- The visible front of a drop-down cover over an instrument's control screen. The user must see whether the screen is lit while the cover is shut.
- Datum: the middle of the cover's lower edge, in the front plane of the glossy black panels beside it.
- Those panels' edges stand at ±147.5 mm. The hood's lower edge is 197 mm up. Nothing limits it below.
- A painted steel frame carries it. The frame's front face is 4 mm behind the datum plane, with a 190 × 140 mm window centred 104 mm up.
- The cover opens by a 10 N push over a latch, 121 mm to the right and 176 mm up, where the frame backs it.
- It is touched many times a day and wiped with disinfectant.
- 120 needed each year.

The part has to match glossy black neighbours when the screen is dark and still let a lit screen through. Smoked acrylic does both. Coated metal would need a separate window.

It is a flat plate, so laser cutting gives the whole shape with no tool, and leaves a smooth edge that needs no polishing.

I make it 292 × 195 mm. That leaves 1.5 mm to the panel on each side and 2 mm under the hood, enough for the cover to swing without rubbing. At 4 mm thick it fills the space in front of the frame and sits flush with the panels.

The frame supports it all round and behind the latch, so the push doesn't bend it. Only the 190 × 140 mm window and a margin of up to 5 mm are unsupported. The corners have a 1 mm radius. There are no holes, because the plate is bonded to its frame. Strong alcohol can craze acrylic, so the disinfectant has to suit it.

The part in FreeCAD (millimetres):

```python
"""Flap. It is drawn in the instrument's coordinates: the brief's datum lies at (0, -360, 82), with x across, y to the rear and z up."""

import FreeCAD as App
import Part
from FreeCAD import Vector

DEPTH = 720
FRONT = -DEPTH / 2
SKIRT_Z = 82
SILL_Z = 277
FLAP_X = 146
FLAP_T = 4

flap = Part.makeBox(2 * FLAP_X, FLAP_T, SILL_Z - SKIRT_Z, Vector(-FLAP_X, FRONT, SKIRT_Z))
corners = [e for e in flap.Edges if e.BoundBox.YLength > FLAP_T / 2]
flap = flap.makeFillet(1, corners)

result = flap
Part.show(result)
```
